- The part of an ultrasonic homogeniser that dips into the sample and makes it cavitate.
- Driven from above at 24 kHz by a horn with a flat face 26 mm across and a central M10 × 1 thread, 16 mm deep. That face is the datum.
- It must resonate at that frequency as one half wave, and multiply the stroke it is given.
- The tip works at least 10 mm deep in beakers of 250 to 500 mL, at up to 500 W.
- Users remove it with two spanners; it is tightened to 25 N m.
- Cleaning: ethanol, and an autoclave at 121 °C.
- The tip wears, so it will also be sold as a spare.

Cavitation, fatigue and the autoclave leave titanium grade 5 as the natural choice. A plain bar of it resonates at 5,050 / (2 × 24,000) = 105 mm; with the change of section I start at 120 mm and trim on an analyser.

Stroke comes from the step in diameter. The body is 18 mm and the shank 7 mm, an ideal gain of (18/7)² = 6.6. A 16 mm long cove joins them, because a sharp step would be where it breaks. The tip widens to 10 mm, which doubles the face that works on the liquid.

The stud is turned in one piece with the body. At 25 N m it pulls about 12.5 kN; over the 8.5 mm relief that is 220 MPa, about a quarter of the metal's yield. Flats 16 mm across, 17 to 31 mm below the joint, take the spanner. A shallow groove runs round the body. It is turned, the flats are milled, and the surface is polished.

The model, in CadQuery:

```python
"""Probe."""

import cadquery as cq

PROBE_D, PROBE_L, PROBE_BODY, PROBE_COVE, SHANK_D, TIP_D, TIP_L = 18, 120, 70, 16, 7, 10, 5
PROBE_GROOVE = (17, 55, 57)
STUD_D = 10
PROBE_STUD = 14
PROBE_FLATS = (16, 96, 14)
CHAMFER = 0.7

root, z0, z1 = PROBE_GROOVE
across, middle, length = PROBE_FLATS
shoulder = PROBE_L - PROBE_BODY
throat = shoulder - PROBE_COVE
top = PROBE_L + PROBE_STUD

# A body that runs down through a cove into a thinner nose, which ends at z = 0.
probe = (
    cq.Workplane("XZ")
    .lineTo(TIP_D / 2 - CHAMFER, 0)
    .lineTo(TIP_D / 2, CHAMFER)
    .lineTo(TIP_D / 2, TIP_L)
    .lineTo(SHANK_D / 2, TIP_L + 2)
    .lineTo(SHANK_D / 2, throat)
    .tangentArcPoint((PROBE_D / 2, shoulder), relative=False)
    .lineTo(PROBE_D / 2, z0)
    .lineTo(root / 2, z0)
    .lineTo(root / 2, z1)
    .lineTo(PROBE_D / 2, z1)
    .lineTo(PROBE_D / 2, PROBE_L)
    .lineTo((STUD_D - 1.5) / 2, PROBE_L)
    .lineTo((STUD_D - 1.5) / 2, PROBE_L + 2)
    .lineTo(STUD_D / 2, PROBE_L + 2)
    .lineTo(STUD_D / 2, top - CHAMFER)
    .lineTo(STUD_D / 2 - CHAMFER, top)
    .lineTo(0, top)
    .close()
    .revolve(360, (0, 0), (0, 1))
)

flats = (
    cq.Workplane("XY")
    .workplane(offset=middle - length / 2)
    .pushPoints([(0, s * (across / 2 + 5)) for s in (-1, 1)])
    .rect(50, 10)
    .extrude(length)
)

result = probe.cut(flats)
```
